This is the pin on which a small caster wheel turns, at the nose of a robotic mower. The wheel's hub is 28.2 mm long with a 6.3 mm bore. It runs in a plastic fork whose legs are 29 mm apart inside and 37 mm over their outer faces, with 6.1 mm holes in line.

The wheel is 70 mm across and turns at about 75 rpm, dry, in wet grass and sand. Level ground loads it with 14 N; take 43 N for kerbs. The pin must not creep out sideways, yet it has to come out with simple tools when string or grass has wound itself round the hub. We use 60,000 a year.

A 6 mm pin fits the fork with 0.1 mm play and the wheel with 0.3 mm, enough for a dry bearing in sand. Strength is no issue: 43 N in the middle of a 33 mm span gives 355 N mm, or 17 MPa.

Stainless steel 304 keeps the running surface from rusting into the hub. At 60,000 a year the pin is cold headed from wire, which forms the 10 mm head, 2 mm thick, without cutting away a larger bar.

The head stops it on one side. On the other a groove 4 mm in diameter and 0.75 wide takes a standard 0.7 mm clip that a screwdriver pushes off. The groove starts 37.5 mm from the head, so the fork has 0.5 mm of end play and is not pinched. The pin ends at 41 mm with a 0.4 mm chamfer to find the holes.

The part in FreeCAD (millimetres):

```python
"""Caster axle."""

import math
import FreeCAD as App
import Part
from FreeCAD import Vector

AXLE_D = 6
AXLE_L = 41
FORK_W = 37
AXLE_HEAD = 10
AXLE_GROOVE = 4
CLIP_T = 0.7
CLIP_GAP = CLIP_T + 0.05
AXLE_CLIP_Z = FORK_W + 0.5
HEAD_T = 2
HEAD_R = 0.6


def pin_profile(d, groove, clip_z, end):
    r = d / 2
    return [(r, clip_z), (groove / 2, clip_z), (groove / 2, clip_z + CLIP_GAP), (r, clip_z + CLIP_GAP), (r, end - 0.4), (r - 0.4, end), (0, end)]


# Half section as (radius, z), from the head's rounded edge up the pin and back down the axis
corners = [
    (AXLE_HEAD / 2, -HEAD_T + HEAD_R),
    (AXLE_HEAD / 2, 0),
    (AXLE_D / 2, 0),
    *pin_profile(AXLE_D, AXLE_GROOVE, AXLE_CLIP_Z, AXLE_L),
    (0, -HEAD_T),
    (AXLE_HEAD / 2 - HEAD_R, -HEAD_T),
]
points = [Vector(r, 0, z) for r, z in corners]

# Rounded edge of the head
sag = HEAD_R * (1 - math.sqrt(0.5))
middle = Vector(AXLE_HEAD / 2 - sag, 0, -HEAD_T + sag)
rounding = Part.Arc(points[-1], middle, points[0]).toShape()

profile = Part.Wire(Part.makePolygon(points).Edges + [rounding])
axle = Part.Face(profile).revolve(Vector(0, 0, 0), Vector(0, 0, 1), 360)

result = axle
Part.show(result)
```
